Under a sliding aluminium table we want four supports that take over when the mould is clamped. In normal travel the table must pass above them without touching. Under the clamp it bends down slightly and should land on them.

From the worktop's surface: the table's underside is at 15 mm. Each support stands on a laminated shim, 0.5 mm thick, which the fitter peels to suit, and the gap left above should be 0.05 mm. There is an M6 thread 14 mm deep in the worktop at each place, for a cap screw. A cylinder hanging from the table passes close by, so only 22 mm across is free. At worst the four carry the whole 11.8 kN, or 2.95 kN each, once every cycle. 160 a year.

Height is the size that matters: 15 less 0.25 for half the shim and 0.05 for the gap makes 14.70 mm. A pad of 14.45 mm would be too low: it uses up the whole shim, and peeling only widens the gap, so a table that sits 0.1 mm high would be left with 0.15 mm. At 14.70 mm, a table at 15 mm takes 0.25 mm of shim, and the fitter can correct about 0.25 mm either way. I turn the pad with stock on its top, harden it to about 50 HRC and then grind it to height, because hardening would spoil a finished size.

The outside is 20 mm, inside the 22 mm that is free. A counterbore 11 mm wide and 7 mm deep sinks the 6 mm screw head 1 mm below the top, so the table can't catch it. The remaining ring, 19 mm across inside its chamfer, has 188 mm² of face. With 2.95 kN that is 16 MPa, easy for the aluminium table.

C45 hardens well enough at this size and keeps its height under repeated landings.

CAD program (build123d, mm):

```python
"""Pad. z = 0 is its underside, which stands on the shim and not on the worktop's surface."""

import math
from build123d import *

TABLE_GAP = 15
PAD_D = 20
PAD_GAP = 0.05
PAD_SHIM = 0.5
CLEARANCE = {3: 3.4, 4: 4.5, 5: 5.5, 6: 6.6, 8: 9, 10: 11, 12: 13.5, 16: 17.5}
COUNTERBORE = {3: 6.5, 4: 8, 5: 10, 6: 11, 8: 15, 12: 20, 16: 26}


def shape(points):
    """A sketch through (u, v) or (u, v, corner radius)."""
    spots, bends = [Vector(*p[:2]) for p in points], []
    for k, (p, spot) in enumerate(zip(points, spots)):
        a, b, r = (spots[k - 1] - spot).normalized(), (spots[(k + 1) % len(spots)] - spot).normalized(), sum(p[2:])
        half = math.radians(a.get_angle(b)) / 2
        bends.append([spot + a * r / math.tan(half), spot + (a + b).normalized() * (r / math.sin(half) - r), spot + b * r / math.tan(half)] if r else [spot])
    edges = []
    for bend, following in zip(bends, bends[1:] + bends[:1]):
        edges += [Edge.make_three_point_arc(*bend)] if len(bend) > 1 else []
        edges += [Edge.make_line(bend[-1], following[0])] if (bend[-1] - following[0]).length > 1e-6 else []
    return Face(Wire(edges))


def turned(profile, axis=Axis.Z, mode=Mode.ADD):
    """Revolves (radius, station) about Z or Y."""
    revolve((Plane.XZ if axis == Axis.Z else Plane.XY) * shape(profile), axis, mode=mode)


def tube(d, bore, length, edge=0.5):
    return [(d / 2 - edge, length), (d / 2, length - edge), (d / 2, 0)], [(bore / 2, length), (bore / 2, 0)]


PAD_H = TABLE_GAP - PAD_GAP - PAD_SHIM / 2  # a table at its nominal height takes half the shim, so the fitter can correct both ways
PAD_OUT = tube(PAD_D, 0, PAD_H)[0]
PAD_IN = [(COUNTERBORE[6] / 2, PAD_H), (COUNTERBORE[6] / 2, PAD_H - 7, 0.5), (CLEARANCE[6] / 2, PAD_H - 7), (CLEARANCE[6] / 2, 0)]
outside = PAD_OUT
inside = PAD_IN
axis = Axis.Z

with BuildPart() as ring:
    turned(outside + inside[::-1], axis)

result = ring.part
```
